- Closes a track made of cleats on two 1.2 mm wire ropes: it takes one cleat's place and holds all four rope ends, so the track can be opened again.
- Datum: centre of the bar; x along the track, y across, z outward from the ropes' centreline.
- The cleats are 50 mm across the track and 10 mm along it. Sprocket teeth enter the gaps on both sides.
- Ropes arrive at y = ±19.
- Wheels run on the inner face, z = -2.5, from y = 6 to 22 on each side.
- Two clamp caps lie on the outside, from y = 4.5 to about 22 on each side. Each has M3 threads at y = 7.5 and 15.
- A guide peg is held to the inner face by an M3 screw at the centre.
- Pull: 89 N a rope.
- 20 a year, dry grit.

A rope end pulled straight through has only 10 mm to grip. I turn each end through a right angle instead, so that it lies across the track under a cap and is held over about 15 mm.

The bar is 50 x 10 x 2.5 mm, laser-cut from stainless sheet: thin, yet hard enough for wheels to run on. Two grooves are milled in its outer face, 2.8 mm either side of the centreline, opening at the ropes' positions through 2.2 mm bends. They are 0.6 mm deep, half a rope, so the caps bear on the ropes and not on the bar.

Two M3 screws at about 1 kN each press on two rope ends. With a friction of 0.2 on both sides, each end holds 1,000 × 0.2 × 2 = 400 N against 89 N; I would confirm that by a pull test.

The wheels cross the screws, so the four holes are countersunk from the inner face. The centre hole is for an M3 thread and takes the peg's screw.

CAD program (CadQuery, mm):

```python
"""Joiner bar, drawn with X across the track and Y along it. The wheels run on its back, so its screws are sunk"""

import cadquery as cq

SIDES = (-1, 1)
M3_CLOSE = 3.2
CLEAT_L = 50
CLEAT_W = 10
ROPE_D = 1.2
ROPE_Y = 19
ROPE_H = 2.5
GROOVE_Y = 2.8
GROOVE_W = 1.5
GROOVE_DEPTH = ROPE_D / 2
GROOVE_R = CLEAT_W / 2 - GROOVE_Y
JOINER_SCREWS = (7.5, 15)
JOINER_SINK_D = 6.8


def joiner_groove(side):
    """The groove that takes both ropes' ends on that side of the joiner."""
    mouth, run = side * (CLEAT_W / 2 + 1), side * GROOVE_Y
    bend = side * (GROOVE_Y + GROOVE_R)
    z = GROOVE_W / 2 - GROOVE_DEPTH
    path = (
        cq.Workplane("XY", origin=(0, 0, z))
        .moveTo(-ROPE_Y, mouth)
        .lineTo(-ROPE_Y, bend)
        .tangentArcPoint((-ROPE_Y + GROOVE_R, run), relative=False)
        .lineTo(ROPE_Y - GROOVE_R, run)
        .tangentArcPoint((ROPE_Y, bend), relative=False)
        .lineTo(ROPE_Y, mouth)
    )
    return cq.Workplane("XZ", origin=(-ROPE_Y, mouth, z)).circle(GROOVE_W / 2).sweep(path)


bar = cq.Workplane("XY", origin=(0, 0, -ROPE_H)).box(CLEAT_L, CLEAT_W, ROPE_H, centered=(True, True, False))
for side in SIDES:
    bar = bar.cut(joiner_groove(side))
bar = (
    bar.faces("<Z")
    .workplane(origin=(0, 0, 0))
    .hole(3)
    .pushPoints([(side * x, 0) for side in SIDES for x in JOINER_SCREWS])
    .cskHole(M3_CLOSE, JOINER_SINK_D, 90)
)

result = bar
```
